This part carries the outer end of a brushless motor's rotor inside its tubular housing; 20 a year. The housing has a 67 mm bore that ends at a shoulder, the datum, with outward positive. A 688 bearing (16 x 5 mm) on the rotor's 8 mm shaft sits from -4.5 to +0.5 mm. It must be free to slide, because the other end locates the rotor. The shaft runs on outward to a brake, whose face is at +4 mm. The rotor's 39 mm body ends at -5 mm, and the windings round it at -1.5 mm. A sensor board with a 42 mm hole ends at -0.5 mm. One thin lead passes along the housing, 31 mm from the axis. The rotor turns at 2,800 rpm with an air gap of 0.5 mm all round, weighs little, and drives through a coaxial gear set, so the bearing carries only a few newtons.

With an air gap of only 0.5 mm, the bearing must run true to the housing. Bearing seat and rim are therefore turned in one set-up, so their centring does not depend on re-chucking.

Only 4.5 mm lie between the sensor board and the brake, so the disc is 3 mm thick. A 22 mm boss reaches back through the board's hole and puts most of the bearing inside the windings' length. The loads are small, and 6061 is ample.

The rim is 67.04 mm, a light press into the 67 mm bore against its shoulder, so it needs no screws. The bearing's seat is 16.02 mm, a sliding fit, and leaves 0.5 mm behind the bearing for the rotor's growth. A lip with a 13 mm bore ends that travel and clears the shaft. A notch 10 mm wide, milled in from the rim, lets the lead pass.

CAD program (build123d, mm):

```python
"""Outer shield. The housing's shoulder, the datum, is at z = 36; outward is +z."""

from build123d import *

BEARINGS = {"608": (8, 22, 7), "688": (8, 16, 5), "6004": (20, 42, 12), "6803": (17, 26, 5)}  # ISO 15: bore, outside, width
LEAD_R = 27
STACK = (16, 31)
OUTER_SHIELD = (36, 39)
SHIELD_SEATS = (65, 67)
SHIELD_BOSS = 22
SHIELD_NOTCH = 10
END_FLOAT = 0.5
TUBE_END = 51


def outline(corners, plane=Plane.XY):
    """A polygon; a third number at a corner rounds it (positive) or chamfers it (negative)."""
    with BuildSketch(plane) as sketch:
        Polygon(*[c[:2] for c in corners], align=None)
        for x, y, edge in (c for c in corners if len(c) == 3):
            corner = sketch.vertices().sort_by_distance((x, y, 0))[0]
            fillet(corner, edge) if edge > 0 else chamfer(corner, -edge)
    return sketch.sketch


def turn(section, mode=Mode.ADD):
    """Revolves a half section of (radius, z) corners about z."""
    revolve(outline(section, Plane.XZ), Axis.Z, mode=mode)


SHIELD_PRESS, SHIELD_LIP, FLOATING_SEAT = 0.04, 13, BEARINGS["688"][1] + 0.02
ROTOR_BEARINGS = (STACK[0] - 0.5 - BEARINGS["688"][2], STACK[1] + 0.5)
ROTOR_SPAN = (STACK[0] - 0.5, ROTOR_BEARINGS[1] + BEARINGS["688"][2])
OUTER_SHIELD_SECTION = [
    (FLOATING_SEAT / 2, ROTOR_BEARINGS[1], -0.4), (SHIELD_BOSS / 2, ROTOR_BEARINGS[1], -0.3), (SHIELD_BOSS / 2, OUTER_SHIELD[0], 1), ((SHIELD_SEATS[1] + SHIELD_PRESS) / 2, OUTER_SHIELD[0], -0.3),
    ((SHIELD_SEATS[1] + SHIELD_PRESS) / 2, OUTER_SHIELD[1]), (SHIELD_LIP / 2, OUTER_SHIELD[1]), (SHIELD_LIP / 2, ROTOR_SPAN[1] + END_FLOAT), (FLOATING_SEAT / 2, ROTOR_SPAN[1] + END_FLOAT)]
section = OUTER_SHIELD_SECTION

with BuildPart() as disc:
    turn(section)
    with BuildSketch(), Locations((-LEAD_R - SHIELD_NOTCH / 2, 0)):
        SlotCenterToCenter(SHIELD_NOTCH, SHIELD_NOTCH)
    extrude(amount=TUBE_END, mode=Mode.SUBTRACT)

result = disc.part
```
